Under a lift drive, a belt runs between two pulleys, just above an opening in the housing's floor. This part keeps fingers and cables off the belt and fills the opening. It must drop out downward for belt service.

Datum: screw axis x 0, motor at x -140, belt centre line y 0; z 0 is the motor plate's underside, in mm.
- Pulleys: flanges 42 across, lowest point z -20. The belt runs at up to 1.8 m/s (15 turns a second x 120 mm).
- Two posts hang from the motor plate at x -70 and -90, 40 long, with M4 threads in their ends.
- Screws under the motor plate reach y ±28.5 and z -5.
- The motor plate spans y ±30 and x -170 to -22. Beyond it the screw's pedestal is the roof, with its underside at z 5.
- Tensioning shifts motor plate and posts by up to 2.5 toward -x.
- Floor: z -41 to -43. Its opening is 74 wide, ends at x 31 and runs out to the housing wall at x -174.
- 10 to 40 °C, clean surroundings.
- 300 a year.

One part has to shield the belt and close the floor, so it is a tray, open at the top, whose bottom lies level with the floor to within 1 mm. It measures 198 x 68 x 45 mm and is laser-cut and folded from 2 mm 5052 aluminium, which bends without cracking and is anodised rather than painted.

The width leaves 3 mm to each side of the opening, so the tray drops straight through, and 3.5 mm inside to the screws under the motor plate. At the screw's end there are 5 mm between pulley flange and wall; 2.5 remain after full tensioning, since the tray moves with the motor plate. The wall at the motor's end is 40 mm high and ends 2 mm below that plate.

The plate stops at x -22, though. From there to the screw's end the pedestal lies 5 mm higher, and walls of 40 mm leave a 7 mm slot there, through which a cable or a fingertip can reach the screw's pulley. The two long walls and the wall at the screw's end are therefore 45 mm high. That leaves 2 mm below the pedestal, and 2 mm between each long wall and the motor plate's edge.

The four corners stay open by about 4 mm. This spares welding, and a finger does not pass.

Two M4 screws from below hold the tray on its posts. Once they are out, belt and tensioning screws lie open.

CAD program (FreeCAD, mm):

```python
"""Belt guard. x and y are the brief's; z 0 here is the tray's underside, at z -42 in the brief."""

import math

import FreeCAD as App
import Part
from FreeCAD import Vector

BACK = Vector(0, 1, 0)
RIGHT = Vector(1, 0, 0)
UP = Vector(0, 0, 1)

CLEAR = {2: 2.4, 3: 3.4, 4: 4.5, 5: 5.5, 6: 6.6, 8: 9}
MOTOR_X = -140
GUARD_X = (MOTOR_X - 30, 28)
GUARD_W = 68
GUARD_DROP = 40  # also the height of the motor's end, which stays under the motor plate
GUARD_H = 45  # the other three walls, which reach up to the pedestal
GUARD_POSTS = [(-90, 0), (-70, 0)]
INNER_T = 2


def folded(along, start, end, heights, radius, t):
    """The section of a bent sheet: a U from start to end, with its outside at z = 0, a height for each flange and an inside radius."""
    def at(u, z):
        return along * u + UP * z

    def bend(u, side, r):
        """The points of a quarter bend about (u, outer), from the flange to the web."""
        s = r * math.sqrt(0.5)
        return at(u + side * r, outer), at(u + side * s, outer - s), at(u, outer - r)

    outer = radius + t
    left, right = start + outer, end - outer
    a, a_mid, b = bend(left, -1, outer)
    d, c_mid, c = bend(right, 1, outer)
    e, e_mid, f = bend(right, 1, radius)
    h, g_mid, g = bend(left, -1, radius)
    first, last = heights
    top = [at(start, first), at(end, last), at(end - t, last), at(start + t, first)]
    edges = [
        Part.LineSegment(top[0], a),
        Part.Arc(a, a_mid, b),
        Part.LineSegment(b, c),
        Part.Arc(c, c_mid, d),
        Part.LineSegment(d, top[1]),
        Part.LineSegment(top[1], top[2]),
        Part.LineSegment(top[2], e),
        Part.Arc(e, e_mid, f),
        Part.LineSegment(f, g),
        Part.Arc(g, g_mid, h),
        Part.LineSegment(h, top[3]),
        Part.LineSegment(top[3], top[0]),
    ]
    return Part.Face(Part.Wire([edge.toShape() for edge in edges]))


relief = 2 * INNER_T + 1

# Web with the two long flanges
sides = folded(BACK, -GUARD_W / 2, GUARD_W / 2, (GUARD_H, GUARD_H), INNER_T, INNER_T)
sides = sides.translated(RIGHT * (GUARD_X[0] + relief))
sides = sides.extrude(RIGHT * (GUARD_X[1] - GUARD_X[0] - 2 * relief))

# Web with the two end flanges
half = GUARD_W / 2 - relief
ends = folded(RIGHT, GUARD_X[0], GUARD_X[1], (GUARD_DROP, GUARD_H), INNER_T, INNER_T)
ends = ends.translated(BACK * -half).extrude(BACK * (2 * half))

part = sides.fuse(ends).removeSplitter()

# Post holes
for x, y in GUARD_POSTS:
    part = part.cut(Part.makeCylinder(CLEAR[4] / 2, INNER_T + 2, Vector(x, y, -1)))

result = part
Part.show(result)
```
